We need the carrier for the two rear castors of an indoor robot. Take the midpoint between their swivels, on the castors' seat, as zero; x is to the robot's right, y forward.

The castors hang below at x ±104. Each has M6 screws from below on a 48 mm square, trails its wheel by 23, and needs a free circle of 51 mm radius. The chassis plate's top lies 24 below the seat. Screws come up through it at y 75: M6 at x ±45, which end here, and M6 at x ±140, which go on into posts standing on this part. Two more posts at (±141, 0), screwed from below with M6, lead the castor load upward.

A 16 mm waste pipe passes at (105, 75), and thin leads at (0, 30). A battery between the castors reaches to 8 below the seat.

Each castor carries 100 N, and 200 N over a sill. 1,000 a year.

Castor seat and chassis plate are 24 mm apart in height, so one sheet with a step joins them: a shelf over the castors, a web down, and a foot on the plate. It is laser cut from 3 mm S355, bent on the brake and powder coated. A welded box would do no more here.

The web stands 55 mm ahead of the swivels, outside the castors' 51 mm circle. With a wheel turned inward the load acts 37 + 23 = 60 mm from its post, which is 12,000 N mm at 200 N. Beside the lead hole 75 mm of flat shelf give 75 × 3² / 6 = 112 mm³, or 107 MPa. A lip turned up along the rear edge stiffens the 300 mm width.

Screws that end here get pressed-in M6 nuts, eight for the castors and two in the foot, because 3 mm is too thin for a good thread. The others get 6.6 mm holes. The pipe has a 17 mm hole and the leads a 20 mm one for a grommet.

The model, in FreeCAD:

```python
"""Castor bracket. x and y count from the midpoint between the swivels, z from the floor, 70 below the castors' seat."""

import math

import FreeCAD as App
import Part
from FreeCAD import Vector

SIDES = (1, -1)  # the robot's right, then its left
CLEAR = {2.5: 2.9, 3: 3.4, 3.5: 3.9, 4: 4.5, 5: 5.5, 6: 6.6}  # clearance holes
CABLE_HOLE = 20
PLATE_T = 4
BOTTOM_Z = 42
BOTTOM_TOP = BOTTOM_Z + PLATE_T
POST_X = (90, 140)
CASTOR_POST_X = 141  # a short post beside each rear castor leads its load upward
CLINCH = {4: (5.4, 7.9, 2), 5: (6.4, 8.7, 2), 6: (8.7, 11, 4)}  # hole, body, height
CASTOR_X, CASTOR_Y = 104, (-177, 165)
CASTOR_H = 70
CASTOR_HOLES = 48
STEP_Y = (-180, CASTOR_Y[1])  # places on the robot, counted rearward, of its front bracket and of this one
STEP_T, STEP_WEB, STEP_FOOT, STEP_SCREW, STEP_LIP = 3, 55, 92, 75, 40  # from those lines
STEP_WIDTH, STEP_LIP_Z = (364, 300), (92, 88)  # front and rear
STEP_SCREW_X = 45
STEP_CABLE = 30
CABINET_Y = 3
OVERFLOW_AT = (-105, 87)
PIPE_HOLE = 17
WASTE_AT = (OVERFLOW_AT[0], OVERFLOW_AT[1] + CABINET_Y)  # a place on the robot, x counted to its left and y rearward


def corners(length, width, x=0, y=0):
    return [(x + a * length / 2, y + b * width / 2) for a in SIDES for b in SIDES]


def rounded(points):
    """A polygon of (y, z) or (y, z, corner radius), counter-clockwise."""
    edges, ends = [], []
    for before, p, after in zip(points[-1:] + points[:-1], points, points[1:] + points[:1]):
        corner = Vector(0, p[0], p[1])
        if len(p) == 2:
            ends.append((corner, corner))
            continue
        radius = p[2]
        u = (Vector(0, before[0], before[1]) - corner).normalize()
        v = (Vector(0, after[0], after[1]) - corner).normalize()
        half = u.getAngle(v) / 2
        start = corner + u * (radius / math.tan(half))
        end = corner + v * (radius / math.tan(half))
        middle = corner + (u + v).normalize() * (radius / math.sin(half) - radius)
        edges.append(Part.Arc(start, middle, end).toShape())
        ends.append((start, end))
    for a, b in zip(ends, ends[1:] + ends[:1]):
        edges.append(Part.LineSegment(a[1], b[0]).toShape())
    return Part.Face(Part.Wire(Part.sortEdges(edges)[0]))


def strip(points, thickness, radius=None):
    """The section of a bent sheet: the points follow one face, and the metal lies to their left."""
    radius, points = radius or thickness, [Vector(p[0], p[1], 0) for p in points]
    ways = [(b - a).normalize() for a, b in zip(points, points[1:])]
    near, far = [], []
    for p, a, b in zip(points, ways[:1] + ways, ways + ways[-1:]):
        q, turn = p + Vector(-a.y - b.y, a.x + b.x, 0) * (thickness / (1 + a.dot(b))), a.cross(b).z
        near.append((p.x, p.y, radius + thickness * (turn > 0)) if turn else (p.x, p.y))
        far.append((q.x, q.y, radius + thickness * (turn < 0)) if turn else (q.x, q.y))
    return rounded(near + far[::-1])


def drills(height, *groups):
    """Holes to be cut from the floor up: each group is a diameter and its places."""
    return [Part.makeCylinder(diameter / 2, height, Vector(x, y, 0)) for diameter, places in groups for x, y in places]


STEP_TOP = CASTOR_H + STEP_T


def stepped_sheet(end):
    """What the front (0) and the rear (1) bracket share: a foot under the posts, a web, a shelf and a lip."""
    path = [(-STEP_LIP, STEP_LIP_Z[end]), (-STEP_LIP, CASTOR_H), (STEP_WEB, CASTOR_H), (STEP_WEB, BOTTOM_TOP), (STEP_FOOT, BOTTOM_TOP)]
    section = strip(path, STEP_T).translated(Vector(-STEP_WIDTH[end] / 2, 0, 0))
    sheet = section.extrude(Vector(STEP_WIDTH[end], 0, 0))
    holes = drills(STEP_TOP + 1, (CLINCH[6][0], [(s * STEP_SCREW_X, STEP_SCREW) for s in SIDES]), (CLEAR[6], [(s * POST_X[end], STEP_SCREW) for s in SIDES]),
                   (CABLE_HOLE, [(0, STEP_CABLE)]))
    return sheet.cut(holes)


holes = drills(STEP_TOP + 1, (CLINCH[6][0], [p for s in SIDES for p in corners(CASTOR_HOLES, CASTOR_HOLES, s * CASTOR_X)]),
               (CLEAR[6], [(s * CASTOR_POST_X, 0) for s in SIDES]), (PIPE_HOLE, [(-WASTE_AT[0], STEP_Y[1] - WASTE_AT[1])]))
bracket = stepped_sheet(1).cut(holes)

result = bracket
Part.show(result)
```
